Design the inlet of a 40 m³/h vacuum pump: it joins the instrument's hose to the pump body and houses the valve that shuts when the pump stops. Volume is 3,000 a year.

Heights count from the body's top face, on the inlet's axis.

- Body: four M6 threads on a 58 mm square; an O-ring in the face, 55 to 60 mm across
- Valve guide: 50 mm disc, flush with the face, to be held down by this part
- Valve disc: 39 mm across, with a rubber ring 31 to 39 mm on top; closes upward at 20 mm and drops 6.5 mm to open
- Hose: DN25 KF facing up, rim 40 × 3 mm with a 15° back, recess 26.2 × 2.5 mm, 24 mm passage
- Screen: 25 mm spring rim, 1.5 mm high, under the recess

Oil case and inverter box, beside the inlet, rise to 52 mm, and the hose clamp must clear them. The bay ends at 116 mm. With the valve shut, vacuum stands above it and up to 1.5 bar below.

The valve must not throttle the pump, so its room is 46 mm wide. The ring round the open disc then has π × (23² − 19.5²) = 467 mm², against 452 mm² in the 24 mm passage. The base round this room still covers the guide's edge by 2 mm and holds it down.

The throat at the seat is 36 mm, so the rubber overlaps it by 1.5 mm all round. Shut, the valve presses with at most 0.15 × π × 19.5² = 179 N, as the pressure below acts on the whole disc. Above the seat a cone leads into the passage.

A356 is gravity die-cast. The base has 2° draft and the cone above it narrows upward, so both leave the die easily. Neck, rim, seat and bore are then turned: the neck would lock in a die drawn upward, and rim and seat have to seal against vacuum.

At 83 mm height the rim stands 31 mm above the neighbours. Below it, 16 mm of straight neck, 28 mm across, leaves room for the clamp. The screw heads sink into the 10 mm base, beside the cone.

CAD program (FreeCAD, mm):

```python
"""Inlet housing."""

import math
import FreeCAD as App
import Part
from FreeCAD import Vector

Z = Vector(0, 0, 1)


def slope(angle):
    return math.tan(math.radians(angle))


def square(pitch):
    return [(i * pitch / 2, j * pitch / 2) for i, j in ((-1, -1), (1, -1), (1, 1), (-1, 1))]


STOCK = 2.5
INLET_BASE = 71
INLET_PITCH = 58
KF_R, KF_RIM, KF_RECESS_R, KF_RECESS, KF_TUBE_R = 20, 3, 13.1, 2.5, 14
KF_ROOT = KF_RIM + (KF_R - KF_TUBE_R) * slope(15)
INLET_H, INLET_T, INLET_R, SCREEN_R, SCREEN_SEAT = 83, 10, 12, 12.5, 4.5
INLET_CONE = [(KF_TUBE_R, 62), (30, 12), (33, 12), (33, INLET_T)]
INLET_SCREWS = square(INLET_PITCH)
VALVE_ROOM_R = 23
VALVE_SEAT = 20
THROAT_R = 18
DIE_DRAFT = 2


def turned(profile):
    points = [Vector(r, 0, z) for r, z in profile]
    face = Part.Face(Part.makePolygon(points + points[:1]))
    return face.revolve(Vector(0, 0, 0), Z, 360)


def kf_rim(face):
    return [(KF_R, face), (KF_R, face - KF_RIM), (KF_TUBE_R, face - KF_ROOT)]


def kf_recess(face):
    return [(KF_RECESS_R, face), (KF_RECESS_R, face - KF_RECESS)]


INLET_BORE = [(SCREEN_R, INLET_H - KF_RECESS), (SCREEN_R, INLET_H - SCREEN_SEAT), (INLET_R, INLET_H - SCREEN_SEAT)]
VALVE_ROOM = [(VALVE_ROOM_R, 0), (VALVE_ROOM_R, VALVE_SEAT), (THROAT_R, VALVE_SEAT), (INLET_R, VALVE_SEAT + 12)]


def base_outline(z):
    """The base's rounded square at height z; the draft starts at the bottom of the stock."""
    radius = 7 - (z + STOCK) * slope(DIE_DRAFT)
    centres = square(INLET_BASE + 1 - 2 * 7)
    arcs = [Part.makeCircle(radius, Vector(x, y, z), Z, start, start + 90)
            for (x, y), start in zip(centres, (180, 270, 0, 90))]
    edges = []
    for i, arc in enumerate(arcs):
        edges.append(Part.makeLine(arcs[i - 1].Vertexes[-1].Point, arc.Vertexes[0].Point))
        edges.append(arc)
    return Part.Wire(edges)


def inlet_base():
    return Part.makeLoft([base_outline(0), base_outline(INLET_T)], True, True)


part = inlet_base()
part = part.fuse(turned([(0, INLET_H), *kf_rim(INLET_H), *INLET_CONE, (0, INLET_T)])).removeSplitter()
part = part.cut(turned([(0, INLET_H), *kf_recess(INLET_H), *INLET_BORE, *reversed(VALVE_ROOM), (0, 0)]))
for x, y in INLET_SCREWS:
    part = part.cut(Part.makeCylinder(11 / 2, INLET_T, Vector(x, y, 4)))
    part = part.cut(Part.makeCylinder(6.6 / 2, 4, Vector(x, y, 0)))

result = part.removeSplitter()
Part.show(result)
```
